Between the turning magnet discs of a small generator, this part holds the still stator on a fixed 29.99 mm shaft and passes on 50 N m when the rotor is braked; 3,000 are needed a year. With z = 0 at the stator's middle, it stands on a bearing's inner ring, 38 mm across, at z = -14.37 and ends under a circlip at 8.37, with an 8 × 7 × 20 key sunk 4 mm in the shaft on the -x side. The stator has a 41.4 mm bore and six 10 mm long bushes whose feet lie at z = -5.35 on a 56 mm circle, every 40° from 80° to 280°, taking M4 × 14 screws from above; three leads in a 13 mm wide liner cross to the shaft on the +x side, and the lower disc, with a 50 mm bore, turns with its top face at z = -10.85.

A sleeve with a flange answers all of this, turned from a free-cutting steel slug because most of the work is turning, tapping and broaching.

The flange is 65 mm across and 4.1 mm thick. The M4 × 14 screws leave 4 mm below the bushes, so they use its whole thickness, and its underside still clears the turning disc by 1.4 mm. The six screws don't stand all round their circle, so they share the brake's torque unevenly: at most 420 N falls on one.

The sleeve is 41 mm outside, which centres the stator with 0.2 mm all round and passes the disc's bore with 4.5 mm to spare. Its bottom millimetre narrows to 36 mm, so it touches only the bearing's inner ring.

A keyway is broached 3.3 mm deep through the bore. On the other side the sleeve is slotted 13 mm wide down to the flange's top face; the leads lie there and the flange below stays whole.

The model, in build123d:

```python
"""Stator hub."""

import math
from build123d import *

M4 = 4
EDGE = 0.5  # chamfer on turned edges
STATOR_T, AIR_GAP = 9.3, 1.2
MAGNET_T = 5
DISC_T = 3.42
DISC_Z = STATOR_T / 2 + AIR_GAP + MAGNET_T
DISC_SEAT = DISC_Z + DISC_T
COILS = 9
COIL_PITCH = 360 / COILS
STATOR_CIRCLE, STATOR_SCREW_ANGLES = 56, [k * COIL_PITCH for k in range(2, 8)]  # between the coils' noses, where no lead is, so the stator fits one way only
BUSH_L = 10
STATOR_SEAT = STATOR_T / 2 - BUSH_L
LOWER_BEARING = (30, 55, 13, 38)  # 6006-2RZ/C4, locates the rotor
BEARING_Z = DISC_SEAT + 0.1  # the magnet discs keep the outer rings in
WINDOW_W = 13
KEY_B = 8
KEY_PROUD = 3.3
CLIP_GROOVE_W = 1.6
CLIP_LAND = 2.2
SHIM_T = 1
WAVE_H = 1.2
SHIM_Z = BEARING_Z - WAVE_H - SHIM_T
CLIP_Z = SHIM_Z - CLIP_LAND - CLIP_GROOVE_W
SLEEVE_BORE, SLEEVE_D, SLEEVE_NOSE_D, SLEEVE_NOSE = LOWER_BEARING[0] + 0.02, 41, 36, 1
STATOR_FLANGE_D, STATOR_FLANGE_T = 65, 4.1


def polar(r, angle, z=0.0):
    return Vector(r * math.cos(math.radians(angle)), r * math.sin(math.radians(angle)), z)


def turned(profile):
    """A body of revolution about Z from its corners: (r, z), or (r, z, radius) where it is rounded."""
    with BuildPart(mode=Mode.PRIVATE) as body:
        with BuildSketch(Plane.XZ) as half:
            with BuildLine():
                Polyline(*(corner[:2] for corner in profile), close=True)
            make_face()
            for r, z, radius in (corner for corner in profile if len(corner) == 3):
                fillet(half.vertices().sort_by_distance((r, z, 0))[0], radius)
        revolve(axis=Axis.Z)
    return body.part


def hub_foot():
    """From the face on the bearing to the flange's rim."""
    sleeve, nose, under = SLEEVE_D / 2, SLEEVE_NOSE - BEARING_Z, STATOR_SEAT - STATOR_FLANGE_T
    return [(SLEEVE_BORE / 2 + EDGE, -BEARING_Z), (SLEEVE_NOSE_D / 2, -BEARING_Z), (SLEEVE_NOSE_D / 2 + SLEEVE_NOSE, nose), (sleeve - EDGE, nose), (sleeve, nose + EDGE),
            (sleeve, under, 1.5), (STATOR_FLANGE_D / 2 - EDGE, under), (STATOR_FLANGE_D / 2, under + EDGE)]


def hub_head():
    """From the face under the circlip, over the stator's seat, to the flange's rim."""
    sleeve, seat = SLEEVE_D / 2, STATOR_SEAT
    return [(SLEEVE_BORE / 2, CLIP_Z), (sleeve - EDGE, CLIP_Z), (sleeve, CLIP_Z - EDGE), (sleeve, seat), (STATOR_FLANGE_D / 2 - EDGE, seat), (STATOR_FLANGE_D / 2, seat - EDGE)]


with BuildPart() as hub:
    add(turned([*hub_foot(), *reversed(hub_head()), (SLEEVE_BORE / 2, EDGE - BEARING_Z)]))
    Box(SLEEVE_BORE / 2 + KEY_PROUD, KEY_B, 4 * BEARING_Z, align=(Align.MAX, Align.CENTER, Align.CENTER), mode=Mode.SUBTRACT)
    with Locations((0, 0, STATOR_SEAT)):
        Box(STATOR_FLANGE_D / 2, WINDOW_W, 2 * BEARING_Z, align=(Align.MIN, Align.CENTER, Align.MIN), mode=Mode.SUBTRACT)
    with Locations(*(polar(STATOR_CIRCLE / 2, a) for a in STATOR_SCREW_ANGLES)):
        Hole(M4 / 2)

result = hub.part
```
